Please design the tube round a motor drive's electronics. It is potted inside, sheds their heat and must stay tight to IP66.

It fills the 93 mm between a rear cover (0) and the motor's housing (+93). Both are 79.5 square, with sides leaning in to 75 at top and bottom. M3 screws run through at (±33.5, ±35.5) from the axis. The boards need a room 70 wide and 66 high, corners cut; the cover's pilot enters 2.5.

On top, by distance from the cover and X:
- two M23 receptacles at 77.5, ±16.3: 19 opening, M2.5 on a 21 square, 3.7 deep
- M12 socket at 11.3, −5.5: 10 opening, M2.5 on a 14 square, 4.5 deep
- three M6 × 0.75 screw caps at 29.7, 40.4 and 51.1, all at −15.2, each on a 6 × 1 O-ring

Two earth lugs take M3 screws at (±16.3, −32) in the front end, 4.8 deep. 3,000 yearly.

Everything but the top face and the ends is the same along the length, so this is a 6063 extrusion, sawn to 93 mm. Bore, outline and the four 3.6 mm screw holes come with the section.

Side walls and floor are about 4.25 thick. The top wall is 7.75: the M12 socket's holes go 6.7 deep with their drill points, and must not break through into the sealed room. The same thickness gives the caps their thread, below a recess 8.4 across and 0.8 deep that squeezes the O-ring by a fifth.

For the earth screws the floor has two ribs, 6.5 wide, with a 5.6 mm thread in their front ends. They are milled away over the first 3 mm, where the cover's pilot enters.

Each end has a groove 2 wide and 1.15 deep for a 1.5 mm cord. It passes inside the screw holes, so they stay outside the seal.

The part in CadQuery (millimetres):

```python
"""Drive shell. Z = 0 is its end at the cover, and Y is up.
Stations along the axis, such as SHELL_AT, ELBOW_X and CAP_XS, count from the cover's rear face, 5.5 mm behind that end."""

import math
import cadquery as cq

SHELL_AT = 5.5
TRANSITION_AT = 98.5
EXTRUDED_M3 = 3.6  # screw holes that come with an extrusion
TAP_RUN = 0.8  # thread beyond a screw's tip
DRILL_RUN = {2.5: 0.8, 3: 1, 4: 2}  # drilled hole beyond a thread
CORE = {2.5: 2.05, 3: 2.5, 4: 3.3, 6: 5.25}  # tap drills
CORD_GROOVE_W = 2
CORD_GROOVE_DEEP = 1.15
BOX = 79.5
BOX_TOP_W = 75
BOX_CREASE = 24  # the side walls lean in above and below this
BOX_EDGE_R = 0.5
SHELL_L = TRANSITION_AT - SHELL_AT
ROOM = 35.5  # half width of the shell's bore
ROOM_TOP = 32
ROOM_CORNER = 61  # across plus up, on the bore's corner flats
ROOM_R = 2
SEAL_PATH = 37.4  # centre line of the shell's end seals
SEAL_CORNER = 63.7
SEAL_R = 5
CORNER_SCREWS = [(x, y) for x in (-33.5, 33.5) for y in (-35.5, 35.5)]
LIP_H = 2.5  # how far the cover's pilot enters
EARTH_SCREWS = [(side * 16.3, -32) for side in (-1, 1)]  # one for each elbow, in the ends of two ribs on the shell's floor
EARTH_RIB_W = 6.5
EARTH_RIB_FROM = LIP_H + 0.5  # clear of the cover's pilot
EARTH_SCREW_L = 6
LUG_T = 0.8
LOCK_WASHER = (3.2, 6, 0.4)
ELBOW_X = 83
ELBOW_Y = 16.3
ELBOW_HOLES = 21
ELBOW_EAR = 2.3
ELBOW_PORT = 19
ELBOW_SCREW_L = 6
SOCKET_AT = (16.8, -5.5)  # M12 x 1, A-coded
SOCKET_HOLES = 14
SOCKET_BASE_H = 3.5
SOCKET_PORT = 10
PORT_CHAMFER = 0.3
SOCKET_SCREW_L = 8
CAP_Y = -15.2
CAP_XS = [35.2 + 10.7 * k for k in range(3)]
CAP_THREAD = 6  # M6 x 0.75
CAP_SEAT = (8.4, 0.8)  # recess for the O-ring: diameter, depth


def square(pitch, x=0, y=0):
    return [(x + i * pitch / 2, y + j * pitch / 2) for i in (-1, 1) for j in (-1, 1)]


ELBOW_SCREWS = [p for side in (-1, 1) for p in square(ELBOW_HOLES, ELBOW_X, side * ELBOW_Y)]
SOCKET_SCREWS = square(SOCKET_HOLES, *SOCKET_AT)
ELBOW_THREAD = ELBOW_SCREW_L - ELBOW_EAR + TAP_RUN
SOCKET_THREAD = SOCKET_SCREW_L - SOCKET_BASE_H + TAP_RUN
EARTH_THREAD = EARTH_SCREW_L - LUG_T - LOCK_WASHER[2] + TAP_RUN


def prism(points, radius, height):
    """An extruded polygon with all its corners rounded."""
    return cq.Workplane("XY").polyline(points).close().extrude(height).edges("|Z").fillet(radius)


def four_ways(quarter):
    """The corners of a doubly symmetric outline, from those of its first quarter."""
    half = [*quarter, *[(-x, y) for x, y in reversed(quarter)]]
    return [*half, *[(-x, -y) for x, y in half]]


def box_corners():
    return four_ways([(BOX / 2, BOX_CREASE), (BOX_TOP_W / 2, BOX / 2)])


def octagon(side, top, corner):
    half = [(side, corner - side), (corner - top, top), (top - corner, top), (-side, corner - side)]
    return [*half, (-side, side - corner), (side - corner, -side), (corner - side, -side), (side, side - corner)]


def seal_corners(grow=0):
    return octagon(SEAL_PATH + grow, SEAL_PATH + grow, SEAL_CORNER + grow * math.sqrt(2))


def tapped(workplane, points, d, depth):
    """Blind tapped holes against the workplane's normal: the thread, the drilled run and the drill's point."""
    r, end = CORE[d] / 2, depth + DRILL_RUN[d]
    hole = (
        cq.Workplane("XZ")
        .polyline([(0, 0), (0, -end - 0.6 * r), (r, -end), (r, -depth), (d / 2, -depth), (d / 2, 0)])
        .close()
        .revolve(360, (0, 0, 0), (0, 1, 0))
        .val()
    )
    return workplane.pushPoints(points).eachpoint(lambda loc: hole.moved(loc), True)


def earth_ribs():
    """The two ribs on the shell's floor, round about their screws."""
    return (
        cq.Workplane("XY")
        .pushPoints([(x, y - 5) for x, y in EARTH_SCREWS])
        .slot2D(10 + EARTH_RIB_W, EARTH_RIB_W, 90)
        .extrude(SHELL_L)
    )


def room():
    """The shell's bore."""
    reach = EARTH_SCREWS[1][0] + EARTH_RIB_W
    return (
        prism(octagon(ROOM, ROOM_TOP, ROOM_CORNER), ROOM_R, SHELL_L)
        .cut(earth_ribs())
        .edges("|Z")
        .edges(cq.selectors.BoxSelector((-reach, -ROOM - 0.01, 0), (reach, 0.01 - ROOM, SHELL_L)))
        .fillet(BOX_EDGE_R)
    )


# The drive shell's extruded section
shell = (
    prism(box_corners(), BOX_EDGE_R, SHELL_L)
    .cut(room())
    .cut(cq.Workplane("XY").pushPoints(CORNER_SCREWS).circle(EXTRUDED_M3 / 2).extrude(SHELL_L))
)

half = CORD_GROOVE_W / 2
groove = prism(seal_corners(half), SEAL_R + half, CORD_GROOVE_DEEP).cut(
    prism(seal_corners(-half), SEAL_R - half, CORD_GROOVE_DEEP)
)
shell = shell.cut(groove).cut(groove.translate((0, 0, SHELL_L - CORD_GROOVE_DEEP)))

rib_clearance = (
    cq.Workplane("XY")
    .pushPoints([(x, -ROOM) for x, y in EARTH_SCREWS])
    .box(2 * EARTH_RIB_W, ROOM + EARTH_SCREWS[0][1] + EARTH_RIB_W, EARTH_RIB_FROM, centered=(True, False, False))
)
shell = shell.cut(rib_clearance)
shell = shell.cut(tapped(cq.Workplane("XY", origin=(0, 0, SHELL_L)), EARTH_SCREWS, 3, EARTH_THREAD))

# The shell's top face: x is the station along the axis, and y is across from it
top_face = cq.Plane(origin=(0, BOX / 2, -SHELL_AT), xDir=(0, 0, 1), normal=(0, 1, 0))
wall = BOX / 2 - ROOM_TOP + 3
shell = (
    shell.copyWorkplane(cq.Workplane(top_face))
    .pushPoints([(ELBOW_X, side * ELBOW_Y) for side in (-1, 1)])
    .cskHole(ELBOW_PORT, ELBOW_PORT + 2 * PORT_CHAMFER, 90, wall)
    .pushPoints([SOCKET_AT])
    .cskHole(SOCKET_PORT, SOCKET_PORT + 2 * PORT_CHAMFER, 90, wall)
    .pushPoints([(x, CAP_Y) for x in CAP_XS])
    .cboreHole(CAP_THREAD, CAP_SEAT[0], CAP_SEAT[1], wall)
    .cut(tapped(cq.Workplane(top_face), ELBOW_SCREWS, 2.5, ELBOW_THREAD))
    .cut(tapped(cq.Workplane(top_face), SOCKET_SCREWS, 2.5, SOCKET_THREAD))
)

result = shell
```
